Job: a pivot for a small catch that keeps a latch tongue out once the truck has left its test position. Heights are above the plate that carries the pivot.

The plate is 4 mm thick and has a 6 mm hole; a beam flange closes the hole underneath. The catch is a 4 mm plate with a 6 mm hole. It must swing freely through 11 degrees with its underside at 12 mm. Between plate and catch lies a torsion spring, 11 mm inside and 10 mm high, which needs something to keep it centred. Above the catch there are 12 mm of free space.

If an operator pulls hard on the handle, the catch passes about 200 N sideways to the pivot. Spring and catch go onto the pivot from above, catch last; the set then enters the beam from behind and is pressed down into the hole. Two per truck make 3,000 a year.

The hole is closed below, so nothing can be riveted or screwed from beneath. The stud is pressed in from above: its foot is 6.02 mm for the 6 mm hole and 3.8 mm long, so it does not touch the flange. Spring, catch and clip are on it by then: its tip ends 19 mm above the plate, and the 9 mm left over it would not let the 10 mm spring pass.

Above the plate the stud thickens to 10 mm. This body centres the 11 mm spring with 0.5 mm to spare, gives the stud a shoulder on the plate, and ends at 11.9 mm as the seat for the catch. The catch turns on a 5.95 mm journal, and a clip in a 5 mm groove holds it down with 0.3 mm of play. The tip stands 3 mm above the catch.

A pull of 200 N at 14 mm height bends the 6 mm foot with 2.8 N m, or 132 MPa. Free-cutting steel takes that, and it suits a small part turned in one go. It is zinced.

The model, in OpenSCAD:

```openscad
// Catch stud. z = 0 is the middle of the catch, 14 above the plate's upper face.

$fn = 96;

RUN = 0.05;  // play of a running fit, off the shaft
PIN_TIGHT = 0.02;
CLIP_ROOT = 5;  // groove of the DIN 6799 clip for a shaft of 6
CLIP_T = 0.7;  // its thickness
CLIP_GAP = 0.2;  // from the top of the catch, with its underside at 12 above the plate, to the clip
TRUCK_T = 3;
BEAM_H = 42;
TONGUE_Y = [12, 16];
TONGUE_T = TONGUE_Y[1] - TONGUE_Y[0];
CATCH_FOOT = TRUCK_T - BEAM_H / 2;
CATCH_SEAT = -14;

half = TONGUE_T / 2;

// A turned piece along z: each [diameter, up to] in turn, with chamfered ends.
module steps(start, lengths, lead = 0.5) {
    n = len(lengths);
    first = lengths[0][0] / 2;
    last = lengths[n - 1][0] / 2;
    z = lengths[n - 1][1];
    shoulders = [
        for (i = [0 : n - 2], k = [i, i + 1])
            [lengths[k][0] / 2, lengths[i][1]]
    ];
    rotate_extrude()
        polygon(concat(
            [[0, start], [first - lead, start], [first, start + lead]],
            shoulders,
            [[last, z - lead], [last - lead, z], [0, z]]
        ));
}

// The groove of a DIN 6799 clip that stands beyond a face on a shaft along z.
module groove(d, face) {
    translate([0, 0, face + CLIP_GAP])
        rotate_extrude()
            translate([CLIP_ROOT / 2, 0])
                square([d - CLIP_ROOT / 2, CLIP_T + 0.05]);
}

difference() {
    steps(CATCH_FOOT + CLIP_GAP, [
        [6 + PIN_TIGHT, CATCH_SEAT],
        [10, -half - 0.1],
        [6 - RUN, half + 3]
    ]);
    groove(6, half);
}
```
